- Ties the armrest frame of a swinging seat half to its hinge, in a patient lift. It lies 132 mm above the seat rail, which makes the lower tie.
- Datum: the hinge's vertical axis. The hinge tube there is 25 mm in diameter; the armrest's front leg, also 25 mm and vertical, stands 78.5 mm behind it.
- Load: 735 N on the seat, 287 mm behind the hinge, tries to pull the armrest's leg away from the hinge.
- The half must open outward by at least 90 degrees and then be stopped by metal, not by its pads. The lift's fixed upright, a 40 mm tube, stands with its axis 33.5 mm in front of the hinge's.
- Washed daily.
- Two per lift, 4,000 a year.

The seat's moment is shared between this tie and the rail below: 735 x 287 / 132 = about 1600 N of pull. A 25 x 2 tube in S355 has 144 mm² and sees 11 MPa, so strength doesn't set the size.

The joints and the stop do. At the same diameter as its neighbours, the tube can be notched at both ends to wrap round them and be welded all round. The saw cuts it to 68.7 mm, 4.9 short of each neighbour's axis, so that the notch leaves a land 1 mm wide instead of a feather edge. Both notches run the same way, since both neighbours are vertical.

As the half opens, the tube's side comes up against the upright. Their radii add up to 32.5 mm and the axes are 33.5 apart, so they meet at about 104 degrees. No separate stop is needed, but they meet only 3 mm from the tube's sawn end, where the weld is. A bead 2 mm proud there would stop the half at about 88 degrees, so the weld must be ground flush with the tube's side where it turns toward the upright. The seat rail's weld needs the same, since the rail is 25 mm too and meets the upright at the same angle. Powder coat keeps the water off, except where the tube strikes the upright: there it will wear through, and must be touched up when the lift is serviced.

The part in CadQuery (millimetres):

```python
"""Stub, stood on end: its length runs along z, and the hinge's axis runs along y through the origin."""

import math
import cadquery as cq

COLUMN_D = 40
FRAME_D = 25
LIGHT_D, LIGHT_WALL = 25, 2
KNUCKLE_D = 27
HINGE_X = (COLUMN_D + KNUCKLE_D) / 2
HOOP_X = 272
HOOP_HALF = 160


def ear(host, tube):
    """How far from the host's axis a tube is sawn, so that its notch leaves a land of 1."""
    return round(math.sqrt((host / 2) ** 2 - (tube / 2 - 1) ** 2), 1)


def across(points, d, span=50):
    """A hole or notch right through a tube."""
    return cq.Workplane("XZ").pushPoints(points).circle(d / 2).extrude(span / 2, both=True)


EAR = ear(FRAME_D, FRAME_D)
STUB_L = HOOP_X - HOOP_HALF - HINGE_X

start = EAR
end = STUB_L - EAR

result = (
    cq.Workplane("XY")
    .workplane(offset=start)
    .circle(LIGHT_D / 2)
    .circle(LIGHT_D / 2 - LIGHT_WALL)
    .extrude(end - start)
    .cut(across([(0, 0), (0, STUB_L)], FRAME_D))
)
```
